This part closes the top of a small underwater robot and takes the pull of its tether. At worst that is 170 N straight up.

The datum is the robot's centre, x forward. Two upright side panels, 12 mm thick, have their middles at y = ±163, with pilot holes in their top edges at x = ±50. In the centre stands a tower with a 100 mm flange and six holes for M3 screws on an 80 mm circle, the first one on the x axis. A pinger 22 mm in diameter stands at x = -58, y = -62, on a foot with two M3 holes, 17 mm either side of its centre in y.

There is little room for nuts underneath. Fresh water, five a year.

The tether's pull has to cross from the centre to two panels 326 mm apart, so this is a short beam. I take 4 mm 5052-H32 sheet, 156 mm wide. With 170 N at mid-span the moment is 13.9 N m and the stress about 33 MPa, and it bows by about 2 mm. A 3 mm sheet would bow more than twice as far.

The width leaves metal all round the pinger's foot. The length is 344 mm, which covers both panels with 3 mm over on each side.

Four 4.5 mm holes take screws down into the panels' edges. Tower and pinger screw into eight M3 threads tapped through the plate, which gives 4 mm of thread and needs no nuts below.

The outline is laser cut with 6 mm corners, then drilled and tapped. Powder coat protects it in the water; the threads are plugged during coating.

The model, in build123d:

```python
"""Top plate."""

import math
from build123d import *

PLATE_T = 4
ROV_IN = 157
PANEL_T = 12
ROV_OUT = ROV_IN + PANEL_T
TOP_SIZE, TOP_PITCH = (156, 2 * ROV_OUT + 6, 4), (100, 2 * ROV_IN + PANEL_T)
TOWER_PCD = 80
PINGER_AT = (-58, -62)
PINGER_PITCH = 34
UP, DOWN, SIDES = (0, 0, 1), (0, 0, -1), (-1, 1)


def polar(r, angle):
    return r * math.cos(math.radians(angle)), r * math.sin(math.radians(angle))


def grid(pitch_x, pitch_y, x=0, y=0):
    return [(x + i * pitch_x / 2, y + j * pitch_y / 2) for i in SIDES for j in SIDES]


def pair(pitch, x=0, y=0):
    return [(x + k * pitch / 2, y) for k in SIDES]


def spot(origin, z_dir=UP, x_dir=None):
    return Plane(origin, x_dir=x_dir, z_dir=z_dir).location


def turned(*corners):
    """The solid that an outline of (radius, z) corners sweeps about Z."""
    with BuildPart() as part:
        with BuildSketch(Plane.XZ):
            Polygon(*corners, align=None)
        revolve(axis=Axis.Z)
    return part.part


def hole(at, along, d, depth, tap=0, tap_depth=0):
    return {"at": tuple(at), "along": tuple(along), "d": d, "depth": depth, **({"tap": tap, "tap_depth": tap_depth} if tap else {})}


def drilled(holes):
    """What the drills and taps of these holes take away."""
    cuts = []
    for h in holes:
        r = h["d"] / 2
        mouth = [(h["tap"] / 2, -1), (h["tap"] / 2, h["tap_depth"]), (r, h["tap_depth"])] if "tap" in h else [(r, -1)]
        if "countersink" in h:
            mouth = [(h["countersink"] / 2 + 1, -1), (r, h["countersink"] / 2 - r)]
        cuts.append(spot(h["at"], h["along"]) * turned((0, -1), *mouth, (r, h["depth"]), (0, h["depth"] + 0.6 * r)))
    return cuts


def tapped(points, thread, thickness=PLATE_T):
    return [hole((x, y, thickness), DOWN, {3: 2.5, 4: 3.3}[thread], thickness + 4, thread, thickness + 2) for x, y in points]


TOWER_SCREWS = [polar(TOWER_PCD / 2, a) for a in range(0, 360, 60)]
PINGER_SCREWS = [(0, y) for y, _ in pair(PINGER_PITCH)]
TOP_HOLES = tapped(TOWER_SCREWS + [(PINGER_AT[0], PINGER_AT[1] + y) for _, y in PINGER_SCREWS], 3, TOP_SIZE[2])


def top_outline():
    with BuildSketch() as top:
        RectangleRounded(*TOP_SIZE[:2], 6)
        with Locations(grid(*TOP_PITCH)):
            Circle(2.25, mode=Mode.SUBTRACT)
    return top.sketch


outline = top_outline()
thickness = TOP_SIZE[2]
holes = TOP_HOLES

with BuildPart() as part:
    extrude(outline, amount=thickness, dir=UP)
    if holes:
        add(drilled(holes), mode=Mode.SUBTRACT)

result = part.part
```
